Behind the column of a small hot-air engine, a crank turns the piston's push into rotation. Distances run backward from the rear bearing's face, which is flush with the column.

- Shaft: 2.99 mm, ending at 7.7 mm. A flat 1.2 mm from its centre, from 2.2 to 6.2 mm, takes an M3 × 4 set screw.
- The bearing's inner ring is 4.3 mm across. Only this ring may be touched, with 0.1 mm of play.
- The piston's stroke is 10 mm.
- Its link, 0.8 mm thick and centred at 9.5 mm, hangs on a 2 × 10 mm pin that is grooved over half its length. The link must slide off backward by hand for cleaning.
- Seen from behind, the flat lies a quarter turn clockwise from the pin.
- The piston pushes with 0.6 N.
- 20,000 a year.

A stroke of 10 mm puts the pin 5 mm off centre. The torque is only 0.6 N × 5 mm = 3 Nmm, so a plain aluminium disc is enough. It is turned, then reamed and tapped.

The disc is 16 mm across, which leaves 2 mm of metal outside the pin's hole. It is 7.5 mm thick and stands 0.5 mm clear of the column. A collar 4.2 mm wide and 0.4 mm long reaches toward the bearing's inner ring.

The pin's hole is reamed 6 mm deep, to a step that stops the pin. The grooved half grips, and 4 mm of smooth pin stands out. The link runs there, 1.1 mm from the disc, and slides off after about 3 mm of travel because nothing on the pin retains it.

The set screw's thread lies a quarter turn from the pin, over the middle of the shaft's flat, so tightening it restores the timing. The screw ends well below the rim.

The part in FreeCAD (millimetres):

```python
"""Power crank. Its pin's face is at z = 0, 8 mm behind the bearing's face, and z runs forward to the collar."""

import FreeCAD as App
import Part
from FreeCAD import Vector

SET_SCREW = 3
BEARING_BORE = 3
PIN_D = 2
PIN_PILOT = 1.8
EDGE = 0.2
COLLAR_D, COLLAR_L = 4.2, 0.4  # bears on the bearing's inner ring only
CRANK_D = 16
CRANK_T = 7.5
CRANK_L = CRANK_T + COLLAR_L
CRANK_SCREW_AT = 3.8
PIN_IN_CRANK = 6
PISTON_THROW = 5


def crank_holes(length, throw, pin_depth, screw_at):
    """The shaft's bore, the set screw's thread on +y, and on +x the pin's hole, reamed from z = 0 to the step that stops the pin."""
    bore = Part.makeCylinder(BEARING_BORE / 2, length).fuse(
        Part.makeCone(BEARING_BORE / 2 + EDGE, BEARING_BORE / 2, EDGE)
    )
    pin = Part.makeCylinder(PIN_PILOT / 2, length, Vector(throw, 0, 0)).fuse(
        Part.makeCylinder(PIN_D / 2, pin_depth, Vector(throw, 0, 0))
    )
    screw = Part.makeCylinder(SET_SCREW / 2, CRANK_D, Vector(0, 0, screw_at), Vector(0, 1, 0))
    return bore.fuse(pin).removeSplitter().fuse(screw).removeSplitter()


disc = Part.makeCylinder(CRANK_D / 2, CRANK_T)
rims = [edge for edge in disc.Edges if isinstance(edge.Curve, Part.Circle)]
collar = Part.makeCylinder(COLLAR_D / 2, COLLAR_L, Vector(0, 0, CRANK_T))

crank = (
    disc.makeChamfer(EDGE, rims)
    .fuse(collar)
    .removeSplitter()
    .cut(crank_holes(CRANK_L, PISTON_THROW, PIN_IN_CRANK, CRANK_SCREW_AT))
    .removeSplitter()
)

result = crank
Part.show(result)
```
